This wall closes the short end of a fan unit's housing, centres the filter and takes a lifting handle. Depths are from the unit's top face, insets from its end face.

- Side walls: inner faces 573.48 mm apart; 3.3 mm holes at depths 10 and 85, inset 9. Their top flanges leave 535 mm between them.
- Ledges on the side walls start at inset 21.3, depths 113 to 129.
- Top panel, 0.76 mm thick: 3.3 mm holes at inset 9, 139 mm either side of centre; 6.6 mm handle holes at inset 44, 117 mm apart.
- Filter frame: 570 mm wide, from depth 135 to 170, to be centred between the side walls. M3 screws enter it from the sides at depth 163, insets 9 and 31.
- A separate stiffener under the top brings the handle's 250 N into this wall.
- Lower edge at depth 170.

Dry room air; 6,000 a year.

Zinc-coated steel, 0.76 mm, is sheared, turret-punched and bent; a turret can also form dimples in the same blank.

- **Sides.** Laps 20 mm wide turn inward against the side walls for the rivets. They end short of the ledges at 21.3 mm.
- **Filter.** Below depth 150 each lap widens to a 40 mm lug, which reaches both screws. The lugs' inner faces are 572 mm apart, too loose for a 570 mm frame. A 0.8 mm dimple round each screw hole closes that to 0.2 mm a side and gives the screw a firm land. The holes are 4.5 mm, so the screws find the frame.
- **Top.** The flange is 58 mm deep, so it passes under the handle holes at 44 mm. It is 534 mm wide to fit between the side walls' flanges.

The laps are bent before the top flange.

The model, in build123d:

```python
"""End wall, lying on its outer face: x is the depth below the unit's top face, y runs along the wall from its centre, z is the inset."""

from build123d import *

WIDTH = 575
DEPTH = 170
T, BEND_R = 0.76, 1  # zinc-coated sheet, inner bend radius
FLANGE, END_FLANGE = 20, 58  # the end walls' top flanges reach under the handles
END_TOP = WIDTH - 2 * FLANGE - 1
EDGE = 9  # rivets from an edge
RIVET_HOLE = 3.3
M4_HOLE = 4.5
M6_HOLE = 6.6
END_TOP_RIVETS = (-139, 139)
CORNER_RIVETS = (10, 85)  # below the top face
TAB_L = 40
TAB_TOP = 156
TAB_SCREW = (TAB_TOP + DEPTH) / 2
LUG_H, DIMPLE_D, DIMPLE_H = 20, 6.5, 0.8  # each corner lap ends in a lug, whose dimples centre the filter
HANDLE_PITCH = 117
HANDLE_IN = 44
LOW = (Align.CENTER, Align.CENTER, Align.MIN)


def folded(*points, t=T, r=BEND_R):
    """Section of a sheet whose middle runs through the points."""
    with BuildSketch() as section:
        with BuildLine():
            FilletPolyline(*points, radius=r + t / 2)
        trace(line_width=t)
    return section.sketch


def channel_section(width, height, t=T, r=BEND_R):
    half = (width - t) / 2
    return folded((-half, height), (-half, t / 2), (half, t / 2), (half, height), t=t, r=r)


corner, lap = 2 * T + BEND_R, WIDTH / 2 - T
with BuildPart() as wall:
    for top, width in ((corner, FLANGE), (DEPTH - LUG_H, TAB_L)):  # laps and lugs lie inside the side walls
        with BuildSketch(Plane.YZ.offset(top)):
            add(channel_section(2 * lap, width))
        extrude(amount=DEPTH - top, dir=(1, 0, 0))
    with BuildSketch(Plane.XZ):
        add(folded((1.5 * T, END_FLANGE), (1.5 * T, T / 2), (DEPTH, T / 2)))
    extrude(amount=END_TOP / 2, both=True)
    for face, mode in ((lap - T, Mode.ADD), (lap, Mode.SUBTRACT)):
        with Locations(*[Pos(TAB_SCREW, side * face, z) * Rot(side * 90, 0, 0) for side in (-1, 1) for z in (EDGE, TAB_L - EDGE)]):
            Cone(DIMPLE_D / 2 + DIMPLE_H, DIMPLE_D / 2, DIMPLE_H, align=LOW, mode=mode)
    with Locations(Plane.XZ), Locations((TAB_SCREW, EDGE), (TAB_SCREW, TAB_L - EDGE)):
        Hole(M4_HOLE / 2)
    with Locations(Plane.XZ), Locations(*[(x, EDGE) for x in CORNER_RIVETS]):
        Hole(RIVET_HOLE / 2)
    with Locations(Plane.YZ), Locations(*[(y, EDGE) for y in END_TOP_RIVETS]):
        Hole(RIVET_HOLE / 2)
    with Locations(Plane.YZ), Locations((0, HANDLE_IN)), GridLocations(HANDLE_PITCH, 0, 2, 1):
        Hole(M6_HOLE / 2)

result = wall.part
```
